Each driven wheel of a patrol robot runs on an axle whose two 6004 bearings (20 x 42 x 12) need a rigid, spray-proof seat; 200 a year. Measured outward from the side plate's face, the bearings start at 28 and 44 mm, a circlip for a 42 mm bore follows at 56, a 30 x 42 x 7 lip seal sits between 62 and 70, and the wheel's hub turns in that seal on a 30 mm neck that starts at 60, with its flange from 71 mm on, while inboard of the bearings the axle is 26 mm thick. The plate has a 50 mm bore, free for 5 mm before the gearbox's own pilot, and four M5 screws on a 70 mm circle, on the window's diagonals, but the gearbox shaft behind it, not that bore, must set the axle's centre; the wheel loads it with 500 N at 78 mm, and it has to be fitted from outside through a 66 mm square window.

The bearing seats, circlip groove and seal seat must share one axis, so I turn them in one bore of 42 mm, from 6061 bar. A shoulder at 28 mm stops the first bearing, and its 36 mm opening clears the axle.

The pilot is 49.9 mm in the plate's 50 mm bore. That 0.1 mm lets the housing settle on the gearbox shaft before the screws are tightened.

A round flange for a 70 mm screw circle would be 82 mm across and wouldn't pass the window. Milled to 62 mm square, with the screws in its corners, it does. It is 10 mm thick.

The load gives 500 x 78 = 39 N m at the flange. The body, 54 mm outside and 36 inside, sees 3 MPa. Anodising protects it from spray. It ends at 70 mm, 1 mm short of the hub's flange.

The part in FreeCAD (millimetres):

```python
"""Bearing housing."""

import math
import FreeCAD as App
import Part
from FreeCAD import Vector

UP = Vector(0, 0, 1)
CLEAR = {3: 3.4, 4: 4.5, 5: 5.5, 6: 6.6, 8: 9}  # clearance holes
SERVO_SQUARE = 62
SERVO_PILOT = 50
SERVO_PCD = 70
WHEEL_BEARING = (20, 42, 12)
WHEEL_SPACER = 4
HOUSING_D, HOUSING_L, HOUSING_FLANGE, BEARING_SEAT = 54, 70, 10, 28
CLIP_SEAT = BEARING_SEAT + 2 * WHEEL_BEARING[2] + WHEEL_SPACER
HOUSING_PLAY = 0.1  # at its pilot: the housing centres on the gearbox's shaft before its screws are tightened


def ring(diameter, count, start=45):
    turns = [math.radians(start + 360 * k / count) for k in range(count)]
    return [(diameter / 2 * math.cos(a), diameter / 2 * math.sin(a)) for a in turns]


def section(*corners):
    """Half the section of a round piece, as (radius, height)."""
    points = [Vector(r, 0, z) for r, z in corners]
    return Part.Face(Part.makePolygon(points + points[:1]))


def bore(places, diameter, depth):
    """The room that holes take: they run down from their places."""
    return [Part.makeCylinder(diameter / 2, depth, p, -UP) for p in places]


def on(z, points):
    return [Vector(x, y, z) for x, y in points]


def housing_section():
    r, groove = WHEEL_BEARING[1] / 2, 22.25  # DIN 472 groove
    pilot = (SERVO_PILOT - HOUSING_PLAY) / 2
    return section((18, -4), (pilot - 0.5, -4), (pilot, -3.5), (pilot, 0), (41, 0), (41, HOUSING_FLANGE), (HOUSING_D / 2, HOUSING_FLANGE), (HOUSING_D / 2, HOUSING_L - 1),
                   (HOUSING_D / 2 - 1, HOUSING_L), (r + 0.7, HOUSING_L), (r, HOUSING_L - 0.7), (r, CLIP_SEAT + 1.85), (groove, CLIP_SEAT + 1.85), (groove, CLIP_SEAT),
                   (r, CLIP_SEAT), (r, BEARING_SEAT), (18, BEARING_SEAT))


housing = housing_section().revolve(Vector(0, 0, 0), UP, 360)
square = Part.makeBox(SERVO_SQUARE, SERVO_SQUARE, 4 * HOUSING_L, Vector(-SERVO_SQUARE / 2, -SERVO_SQUARE / 2, -2 * HOUSING_L))
housing = housing.common(square)
housing = housing.cut(bore(on(HOUSING_FLANGE, ring(SERVO_PCD, 4)), CLEAR[5], HOUSING_FLANGE))

result = housing
Part.show(result)
```
